- Back and top of the inner frame of a hanging control console, which carries a gripper and a 50 kg reel.
- Datum: top front edge of the console, on its centre line; y to the rear, z up.
- Side plates of the frame stand 107 mm apart. The rear face is at y = 127 mm. A sheet cover's inner front face is at y = 1.5 mm.
- Two level arms from the suspension tube, 107 mm wide and 8 mm thick, meet the rear face at z = -18 and -104 mm.
- Below, a plate sloping at 45 degrees meets the rear face at z = -342 mm.
- Handle screws, M6, through the top at x = ±35, y = 48 mm. A grommet for a 20 mm hole at y = 92 mm.
- Valves inside need a service opening in the rear, 96 mm wide, from z = -128 to -278 mm, with a screwed lid.
- Load: the reel hangs 180 mm behind the rear face.
- 200 a year.

The reel's moment about the rear face is 491 N x 0.18 m = 88 N m. The arms are 86 mm apart, so they push and pull with about 1 kN each. They are as wide as this plate, and their welds lead that force out to the side plates.

I make back and top from one piece of 3 mm S235, bent once. The bend squares the frame for welding and saves a seam at the top, where the handles pull. The front edge stops at y = 1.8 mm, so the cover closes with 0.3 mm of room.

The service opening leaves only 5.5 mm of plate on each side. That is acceptable because the side plates are welded along it and carry the load there. Its corners are rounded to 5 mm. Four 4.5 mm holes, 7 mm above and below the opening, serve the lid, with weld nuts behind them.

CAD program (build123d, mm):

```python
"""Chassis back."""

from build123d import *

SKIN_T = 1.5
CONSOLE_W = 116
CONSOLE_D = 127
CONSOLE_H = 420
CONSOLE_CUT = 78
CHASSIS_T = 3
CHASSIS_W = CONSOLE_W - 2 * SKIN_T - 2 * CHASSIS_T
BAR_SCREWS = [(-35, 48), (35, 48)]
GROMMET_AT = (0, 92)
HATCH_W, HATCH_TOP, HATCH_FOOT, HATCH_LAP = 96, -128, -278, 14  # in the back
HATCH_SCREWS = [(x, z) for x in (-36, 36) for z in (HATCH_TOP + HATCH_LAP / 2, HATCH_FOOT - HATCH_LAP / 2)]
CLEAR = {3: 3.4, 4: 4.5, 5: 5.5, 6: 6.6, 8: 9, 10: 11, 12: 13.5, 16: 17.5}
Y = Vector(0, 1, 0)
Z = Vector(0, 0, 1)


def outline(points, plane=Plane.XY, corner=fillet):
    """A polygon; a third number at a point is its corner's radius or chamfer."""
    with BuildSketch() as sketch:
        with BuildLine():
            Polyline(*[p[:2] for p in points], close=True)
        make_face()
        for x, y, size in (p for p in points if len(p) == 3):
            corner(sketch.vertices().sort_by_distance((x, y, 0))[0], size)
    face = sketch.face()
    return plane * (face if face.normal_at().Z > 0 else -face)


def parallel(points, by, closed=False):
    """The line that runs so far to the left of the points."""
    line = [Vector(*p[:2]) for p in points]
    legs = [(b - a).normalized() for a, b in zip(line, line[1:] + line[:closed])]
    before, after = (legs[-1:] + legs[:-1], legs) if closed else (legs[:1] + legs, legs + legs[-1:])
    return [tuple(p + Z.cross(a + b) * (by / (1 + a.dot(b))))[:2] for p, a, b in zip(line, before, after)]


def folded(points, t, r, plane=Plane.XY):
    """Section of bent sheet: the metal lies left of the points, with inside radius r."""
    line = [Vector(*p) for p in points]
    left = [(b - a).cross(c - b).Z > 0 for a, b, c in zip(line, line[1:], line[2:])]
    other = parallel(points, t)
    near = [points[0], *[(*p, r + t * inside) for p, inside in zip(points[1:], left)], points[-1]]
    far = [other[0], *[(*p, r + t * (not inside)) for p, inside in zip(other[1:], left)], other[-1]]
    return outline(near + far[::-1], plane)


def holes(plane, spots, d, depth=None):
    with Locations(*[plane.location * Pos(*spot) for spot in spots]):
        Hole(d / 2, depth)


def rectangle(x0, x1, y0, y1, plane=Plane.XY, r=0):
    return outline([(x, y, r) if r else (x, y) for x, y in ((x0, y0), (x1, y0), (x1, y1), (x0, y1))], plane)


foot = CONSOLE_CUT - CONSOLE_H + CHASSIS_T
with BuildPart() as piece:
    extrude(folded([(CONSOLE_D, foot), (CONSOLE_D, 0), (SKIN_T + 0.3, 0)], CHASSIS_T, CHASSIS_T, Plane.YZ), CHASSIS_W / 2, both=True)
    holes(Plane.XY, BAR_SCREWS, CLEAR[6], 2 * CHASSIS_T)
    holes(Plane.XY, [GROMMET_AT], 20, 2 * CHASSIS_T)
    extrude(rectangle(-HATCH_W / 2, HATCH_W / 2, HATCH_FOOT, HATCH_TOP, Plane.XZ, r=5), CONSOLE_D, dir=Y, mode=Mode.SUBTRACT)
    holes(Plane.XZ, HATCH_SCREWS, CLEAR[4])

result = piece.part
```
